This is the visible back of a toy tarantula: a head and a taller abdomen, glossy and hairy. Datum: floor z 0, centre line x 0, y toward the tail, mm.

- Belly plate: meets at z 13, head y −33.5 to 12 and 25.6 wide, abdomen y 3.5 to 49.5 and 35 wide. Its lip stands 0.8 high, 0.7 inside the outline.
- Screws, 1.7 tapping, come up at (0, −28), (±9, 14.3), (0, 45.7).
- Eight leg stubs, 3.7 thick at z 11.5, leave at y −19.5, −11.3, −4.3 and 2.2, go over into thighs 4.1 thick that rise outward, and rock 6.3°.
- Two 3 mm red lamps with 3.8 flanges, fitted from inside, at (±6.5, −28.3, 20.4). Their four leads run back under the roof along the centre line.
- Infrared window, 6 across with a 3.8 upright stem, at (0, 40.4).
- Gearbox cover: ears at x ±9, y −15.4 and −1, and a tail tab 6.4 wide that ends at y 45.7, all with their top at z 14.8, to be held down.
- Two feelers 4.2 thick leave at (±6.5, −27.3, 13.6), a tongue 6.4 × 3 between them, with two jaws 6.3 thick on its front at (±3.3, −33.8, 15.2). Overall height under 35.
- 200,000 a year.

The look decides this piece: a polished skin with fine relief, 200,000 times. That is injection-moulded ABS, 1.2 mm thick, in two domes with the top at 30 mm.

The hair is rows of ridges 0.13 mm high. Their flanks are drafted 3 degrees to the pull, they fade where the skin stands upright, and none is centred below z 16.9. So they come out of the cavity without slides.

The lamps sit at a slant, which would normally need side cores. I open the inner side of each seat downward, so the two mould halves can shut on each other there. The window gets an upright hole and a flat facet 0.3 mm under the skin.

Leg notches are 5 mm wide and reach z 16.2, open at the seam. The first and last are 0.8 wider, toward the side their thighs lean to. Screw bosses are 3.6 mm across and cored up to the wall against sink marks. Ribs from the roof come down to z 14.8 on the cover's ears.

As drawn, sink marks must still be expected on the polished skin: where they meet the roof, the ribs are about 1.1 mm thick and the bosses' walls 1.3 mm, and a 1.2 mm skin hides only about 0.7 mm. Before the mould is cut, all ribs must be thinned to 0.7 mm at the roof, and a groove 0.4 mm deep must go into the roof's inner face round the foot of each boss.

The model, in CadQuery:

```python
"""Upper shell."""

import math
import cadquery as cq

SIDES = (1, -1)  # left, right
WALL = 1.2
DRAFT = 0.6  # degrees, on ribs and bosses
SEAM_DRAFT = 2  # degrees, where the shells meet
PLAY = 0.1  # around bought parts
FIT = 0.2  # of one moulding in another
END_PLAY = 0.2  # beside what turns
LEAD_IN = 0.3  # at seats, pockets and bores
SEAM = 13
HEAD = (((-33.5, 0, SEAM, SEAM), (-30, 7.8, 21.4, 9.6), (-23, 11.7, 24.8, 6.2), (-13, 12.8, 24.8, 3.6), (-3, 11.9, 23.5, 2.8), (5, 9.3, 21, 3.8), (12, 0, SEAM, SEAM)), (2.3, 2.7))
ABDOMEN = (((3.5, 0, SEAM, SEAM), (11, 11.5, 24.1, 4.6), (19, 16, 28.9, 2.1), (28, 17.5, 30, 1.5), (37, 16, 28.1, 2.7), (44, 11.6, 23.8, 5.6), (49.5, 0, SEAM, SEAM)), (2, 2.5))
DOMES = (HEAD, ABDOMEN)
LIP_STEP, LIP_HEIGHT = 0.6, 0.8
HAIR_LENGTH, HAIR_WIDTH, HAIR_HEIGHT, HAIR_ROOT = 4.8, 1, 0.13, 0.3
HAIR_PITCH, HAIR_SPACING, HAIR_LOWEST = 5.2, 1.4, 16.9  # along a lane, between lanes, lowest z
HAIR_DRAFT, HAIR_FADE = 3, 0.35  # degrees to the pull; share of its height that a ridge keeps where the skin is upright
EYE_Y, EYE_ANGLE = -28.3, 46  # on the head; the angle rises from the seam
LED_D = 3
LED_FLANGE_D = 3.8
LED_SEAT = 1.55
WINDOW_Y = 40.4
WINDOW_D = 3.8
WINDOW_SKIRT_D = 6
WINDOW_SEAT = 0.3
BAR_X = 7
BAR_Z = 11.5
LEGS = (
    ((12.7, -19.5, BAR_Z), (19, -26.5, 24), (40.5, -45.5, 11.8), (46, -50.5, 11)),
    ((13, -11.3, BAR_Z), (22, -12.4, 21.7), (51, -15.5, 4.6), (58, -16.3, 3.7)),
    ((12.7, -4.3, BAR_Z), (21.5, -0.5, 21.5), (49, 9.7, 4.5), (55.5, 12.2, 3.6)),
    ((11, 2.2, BAR_Z), (16.5, 9.7, 19.7), (44, 25, 4.8), (50, 28.4, 3.8)),
)
STUB_D = 3.7
NOTCH_WIDTH = 5
NOTCH_TOP = 16.2
NOTCH_R = 1
NOTCH_LEAN = (-0.8, 0, 0, 0.8)  # the first and last are widened toward the side that their thighs lean to
SEATS_Y = [(LEGS[k][0][1] + LEGS[k + 1][0][1]) / 2 for k in (0, 2)]
PALP = ((6.5, -27.3, 13.6), (15, -39.3, 17.4), (7.6, -49.4, 10.1))
PALP_ARM = ((0, 4.1), (0.55, 4.2), (0.56, 3.6), (1, 3.4))
JAW_AT = (3.3, -33.8, 15.2)
JAW_D = 6.3
TONGUE_WIDTH = 6.4
TONGUE_THICK = 3
SCREW_LENGTH = 6
PILOT_D = 1.35
BOSS_D = 3.6
TOWER_D = 5.7
FRONT_SCREW = (0, -28)
SHOULDER_SCREW = (9, 14.3)
TAIL_SCREW = (0, 45.7)
CASE_SCREWS = [FRONT_SCREW, *((side * SHOULDER_SCREW[0], SHOULDER_SCREW[1]) for side in SIDES), TAIL_SCREW]
DECK_Z = 13.6
DECK_TOP = DECK_Z + WALL
EAR_X = 9
TAB_WIDTH = 6.4
GUIDE_Y, GUIDE_X, GUIDE, GUIDE_Z = (-14, -9), 1.2, 0.8, 21.6  # two ribs under the head's roof hold the eyes' leads


def girth(rows, y, wall=0):
    """Half width and height over the seam at y; with wall, those of the room inside."""
    if wall:
        steps = [math.pi * k / 16 for k in range(17)]
        return [min(girth(rows, y + wall * math.cos(t))[i] - wall * math.sin(t) for t in steps) for i in range(2)]
    shares = [math.prod((y - other[0]) / (row[0] - other[0]) for other in rows if other is not row) for row in rows]
    squares = [(half**2, (top - SEAM) ** 2) for _, half, top, _ in rows]
    return [math.sqrt(max(sum(share * square[i] for share, square in zip(shares, squares)), 0)) for i in range(2)]


def station(rows, turn, wall=0):
    """The y that lies turn degrees from the front pole toward the rear one."""
    front, back = rows[0][0] + wall, rows[-1][0] - wall
    return front + (back - front) * (1 - math.cos(math.radians(turn))) / 2


def rim(half, high, fullness, angle):
    """x and height on a cross section, angle degrees round from the left seam."""
    c, s = math.cos(math.radians(angle)), abs(math.sin(math.radians(angle)))
    r = (abs(c) ** fullness + s**fullness) ** (-1 / fullness)
    return (half - high * r * s * math.tan(math.radians(SEAM_DRAFT))) * r * c, high * r * s


def skin_point(dome, y, angle):
    rows, fullness = dome
    x, rise = rim(*girth(rows, y), fullness[0], angle)
    return cq.Vector(x, y, SEAM + rise)


def skin_plane(dome, y, angle):
    """Tangent to the upper skin: x runs toward the tail, z points out."""
    along = skin_point(dome, y + 0.05, angle) - skin_point(dome, y - 0.05, angle)
    around = skin_point(dome, y, angle + 1) - skin_point(dome, y, angle - 1)
    return cq.Plane(skin_point(dome, y, angle), along, along.cross(around))


def half_dome(dome, wall=0, past=0):
    """What lies above the seam, wall inside the skin, and reaching past the seam by past."""
    rows, fullness = dome
    level, sections = SEAM - past, []
    for turn in (3, *range(9, 172, 9), 177):
        y = station(rows, turn, wall)
        half, top = girth(rows, y, wall)
        high = top + past * math.sin(math.radians(turn)) ** 0.25
        points = [cq.Vector(x, y, level + rise) for x, rise in (rim(half, high, fullness[0], angle) for angle in range(0, 181, 15))]
        arch = cq.Edge.makeSpline(points, parameters=list(range(len(points))))
        sections.append(cq.Wire.assembleEdges([arch, cq.Edge.makeLine(points[-1], points[0])]))
    return cq.Solid.makeLoft(sections)


def half_body(wall=0, past=0):
    head, abdomen = [half_dome(dome, wall, past) for dome in DOMES]
    return cq.Workplane(obj=head).union(abdomen)


def seam_prism(wall, low, high):
    """The outline of the seam, wall inside the skin, between two heights."""
    prisms = []
    for dome in DOMES:
        flat = cq.Workplane(obj=half_dome(dome, wall)).faces("<Z").val()
        prisms.append(cq.Solid.extrudeLinear(flat.translate(cq.Vector(0, 0, low - SEAM)), cq.Vector(0, 0, high - low)))
    return cq.Workplane(obj=prisms[0]).union(prisms[1])


def eye_plane(side):
    return skin_plane(HEAD, EYE_Y, 90 - side * (90 - EYE_ANGLE))


def window_plane():
    return skin_plane(ABDOMEN, WINDOW_Y, 90)


def hair_planes():
    """Staggered strokes in lanes from nose to tail; every other lane ends where the lanes crowd."""
    bare = [(eye_plane(side).origin, LED_D + 0.6) for side in SIDES] + [(window_plane().origin, WINDOW_SKIRT_D - 1)]
    bare += [(cq.Vector(side * x, y, z), JAW_D - 0.8) for side in SIDES for x, y, z in (JAW_AT, PALP[0])]
    planes = []
    for dome, other in (DOMES, DOMES[::-1]):
        rows = dome[0]
        widest = max(row[1] for row in rows)
        lanes = round(math.pi * widest / HAIR_SPACING)
        for lane in range(1, lanes):
            angle = 180 * lane / lanes
            run, last = HAIR_PITCH * (lane * 0.38 % 1), skin_point(dome, station(rows, 20), angle)
            for turn in range(21, 160):
                y = station(rows, turn)
                point = skin_point(dome, y, angle)
                run, last = run + (point - last).Length, point
                if run < HAIR_PITCH:
                    continue
                run = -0.4 * (len(planes) % 3)
                half = girth(rows, y)[0]
                crowded = lane % 2 and half < 0.7 * widest
                in_waist = any(other[0][0][0] < y + dy < other[0][-1][0] and girth(other[0], y + dy)[0] > girth(rows, y + dy)[0] - 0.5 for dy in (-1.5, 1.5))
                if point.z > HAIR_LOWEST and not crowded and not in_waist and all((point - at).Length > r for at, r in bare):
                    planes.append(skin_plane(dome, y, angle))
    return planes


def outline(points):
    """The convex outline of flat points, counterclockwise."""
    corners = []
    for row in (sorted(points), sorted(points, reverse=True)):
        chain = []
        for x, y in row:
            while len(chain) > 1:
                (x0, y0), (x1, y1) = chain[-2:]
                if (x1 - x0) * (y - y0) - (y1 - y0) * (x - x0) > 1e-9:
                    break
                chain.pop()
            chain.append((x, y))
        corners += chain[:-1]
    return corners


def hair(plane):
    """One ridge. Its crest is drawn down along the pull into the skin, so that no flank of it is an undercut."""
    high = HAIR_HEIGHT * min(1, HAIR_FADE + plane.zDir.z)
    crest = 0.28 * HAIR_LENGTH
    down = cq.Vector(plane.zDir.x, plane.zDir.y, 0).normalized() * math.tan(math.radians(HAIR_DRAFT)) - cq.Vector(0, 0, 1)
    drop = (high + HAIR_ROOT) / down.dot(plane.zDir)
    root = [(end * HAIR_LENGTH / 2, side * HAIR_WIDTH / 2) for end in SIDES for side in SIDES]
    root += [(end * crest - drop * down.dot(plane.xDir), -drop * down.dot(plane.yDir)) for end in SIDES]
    foot = outline(root)
    polygons = [[(x, y, -HAIR_ROOT) for x, y in foot]]
    for (x0, y0), (x1, y1) in zip(foot, foot[1:] + foot[:1]):
        flank = [(x0, y0, -HAIR_ROOT), (x1, y1, -HAIR_ROOT)]
        if abs(y1 - y0) < 1e-6:  # along the crest
            end = math.copysign(crest, x1 - x0)
            flank += [(end, 0, high), (-end, 0, high)]
        else:
            flank.append((math.copysign(crest, y1 - y0), 0, high))
        polygons.append(flank)
    faces = [
        cq.Face.makeFromWires(cq.Wire.makePolygon([plane.toWorldCoords(point) for point in polygon], close=True))
        for polygon in polygons
    ]
    return cq.Solid.makeSolid(cq.Shell.makeShell(faces))


def taper(foot, tip):
    return abs(tip - foot) * math.tan(math.radians(DRAFT))


def rib(x0, x1, y0, y1, foot, tip):
    """A drafted block or pocket from height foot to height tip, where its sizes hold."""
    return (
        cq.Workplane(cq.Plane(((x0 + x1) / 2, (y0 + y1) / 2, foot), (1, 0, 0), (0, 0, tip - foot)))
        .rect(abs(x1 - x0) + 2 * taper(foot, tip), abs(y1 - y0) + 2 * taper(foot, tip))
        .extrude(abs(tip - foot), taper=DRAFT)
        .val()
    )


def boss(at, d, foot, tip):
    """A drafted post or hole, d across at its tip."""
    return cq.Solid.makeCone(d / 2 + taper(foot, tip), d / 2, abs(tip - foot), cq.Vector(*at, foot), cq.Vector(0, 0, tip - foot))


def pilot(at, mouth, end):
    """A drafted pilot hole with a lead-in, which has its size where the screw grips. It starts just outside its boss."""
    hole = boss(at, PILOT_D - 2 * (taper(mouth, end) - taper(0, SCREW_LENGTH / 2)), mouth, end)
    lead_in = cq.Solid.makeCone(PILOT_D / 2 + LEAD_IN + PLAY, PILOT_D / 2, LEAD_IN + PLAY, cq.Vector(*at, mouth), cq.Vector(0, 0, end - mouth))
    return hole.fuse(lead_in).clean()


def seat(start, end, width, corner, depth, reach):
    """A drafted U along the line from start to end: its floor lies depth off the line, and it opens down."""
    start, end = cq.Vector(start), cq.Vector(end)
    along = end - start
    flare = taper(-depth, reach)
    section = (
        cq.Sketch()
        .polygon([(-width / 2, -depth), (width / 2, -depth), (width / 2 + flare, reach), (-width / 2 - flare, reach), (-width / 2, -depth)])
        .vertices("<Y")
        .fillet(corner)
    )
    plane = cq.Plane(start, cq.Vector(0, 0, -1).cross(along), along)
    return cq.Workplane(plane).placeSketch(section).extrude(along.Length).val()


def leg_notches():
    """Openings for the legs, from their top toward the seam."""
    return [
        seat((side * (BAR_X + 1), y + lean / 2, NOTCH_TOP), (side * (x + STUB_D), y + lean / 2, NOTCH_TOP), NOTCH_WIDTH + abs(lean), NOTCH_R, 0, abs(SEAM - NOTCH_TOP) + 2)
        for side in SIDES
        for ((x, y, _), *_), lean in zip(LEGS, NOTCH_LEAN)
    ]


def palp_line(side):
    return [cq.Vector(side * x, y, z) for x, y, z in PALP]


def palp_notches():
    width = PALP_ARM[1][1] + 2 * PLAY
    return [seat(root - (knee - root) * 0.1, root + (knee - root) * 0.45, width, 0.47 * width, width / 2, width) for root, knee, _ in map(palp_line, SIDES)]


def mouth_notches():
    """Openings in the upper shell for the palps and for the jaws' tongue."""
    top = SEAM + TONGUE_THICK + PLAY
    return [*palp_notches(), seat((0, FRONT_SCREW[1] - BOSS_D / 2 - 0.5, top), (0, JAW_AT[1] - 1, top), TONGUE_WIDTH + 2 * PLAY, 0.1, 0, 2 * TONGUE_THICK)]


def eye_section(side):
    """The upright plane through an eye's axis: x points out of the head, y up."""
    plane = eye_plane(side)
    out = cq.Vector(plane.zDir.x, plane.zDir.y, 0)
    return cq.Plane(plane.origin, out, out.cross(cq.Vector(0, 0, 1)))


def eye_relief(side):
    """Opens the inner side of a slanted eye seat downward, so that it draws without a side core"""
    rise = eye_plane(side).zDir.z
    inward = cq.Vector(-math.sqrt(1 - rise * rise), -rise, 0)
    near, far = inward * END_PLAY, inward * (LED_SEAT + END_PLAY)
    width = LED_D + 2 * PLAY
    return (
        cq.Workplane(eye_section(side))
        .workplane(offset=-width / 2)
        .polyline([(near.x, near.y), (far.x, far.y), (far.x, -LED_D - PLAY), (near.x, -LED_D - PLAY)])
        .close()
        .extrude(width)
        .val()
    )


def window_plug(play=0):
    """The window's upright stem, or with play its hole."""
    at = window_plane().origin
    return boss((at.x, at.y), WINDOW_D + play - 0.1, at.z - WINDOW_D, at.z + WINDOW_D)


def group(solids):
    return cq.Workplane().newObject(solids)


def make_upper_shell():
    roof = 32  # above the whole shell
    inside = half_body(WALL, 0.5)

    # screw bosses, each tied to the wall
    room = inside.cut(group([boss(at, BOSS_D, roof, SEAM - 1) for at in CASE_SCREWS]))
    room = room.cut(rib(-0.5, 0.5, TAIL_SCREW[1], ABDOMEN[0][-1][0], roof, SEAM + 1.5))
    room = room.cut(rib(-TAB_WIDTH / 2, TAB_WIDTH / 2, TAIL_SCREW[1] - 1.1, TAIL_SCREW[1] - 0.1, roof, DECK_TOP))  # holds the cover's tab down
    room = room.cut(rib(-0.5, 0.5, HEAD[0][0][0], FRONT_SCREW[1], roof, SEAM + TONGUE_THICK))  # holds the palps' tongue down
    for side in SIDES:
        x, y = SHOULDER_SCREW
        room = room.cut(rib(side * x, side * (x + TOWER_D), y - 0.5, y + 0.5, roof, SEAM + 1.5))
        # ribs that hold the cover's ears down
        room = room.cut(group([rib(side * (EAR_X - 1), side * (EAR_X + TOWER_D), y - 0.5, y + 0.5, roof, DECK_TOP) for y in SEATS_Y]))
        room = room.cut(rib(side * GUIDE_X, side * (GUIDE_X + GUIDE), *GUIDE_Y, roof, GUIDE_Z))
    eyes = [eye_plane(side) for side in SIDES]
    # flat seats for the lamps
    room = room.cut(group([cq.Solid.makeCylinder(1.5 * LED_FLANGE_D, 3, eye.origin - eye.zDir * LED_SEAT, eye.zDir) for eye in eyes]))

    shell = half_body().cut(room)
    shell = shell.union(group([hair(plane) for plane in hair_planes()]))
    lip = seam_prism(LIP_STEP, SEAM - 1, SEAM + LIP_HEIGHT + PLAY)
    shell = shell.cut(lip.cut(group([boss(at, BOSS_D + 0.5, roof, SEAM - 2) for at in CASE_SCREWS])))
    shell = shell.cut(group([pilot(at, SEAM - PLAY, roof).intersect(inside.val()) for at in CASE_SCREWS]))  # cored up to the wall, against sink marks
    shell = shell.cut(group(leg_notches()))
    shell = shell.cut(group(mouth_notches()))
    bore = 2 * LED_SEAT + 1
    shell = shell.cut(group([cq.Solid.makeCylinder((LED_D + PLAY) / 2, bore, eye.origin - eye.zDir * (bore / 2), eye.zDir) for eye in eyes]))
    shell = shell.cut(group([eye_relief(side) for side in SIDES]))
    shell = shell.cut(window_plug(FIT))
    # facet under the window's skirt
    window = window_plane()
    facet = cq.Solid.makeCone(
        WINDOW_SKIRT_D / 2 + PLAY,
        WINDOW_SKIRT_D / 2 + PLAY + 2 * WINDOW_SEAT,
        WINDOW_SEAT + PLAY,
        window.origin - window.zDir * WINDOW_SEAT,
        window.zDir,
    )
    return shell.cut(facet)


result = make_upper_shell()
```
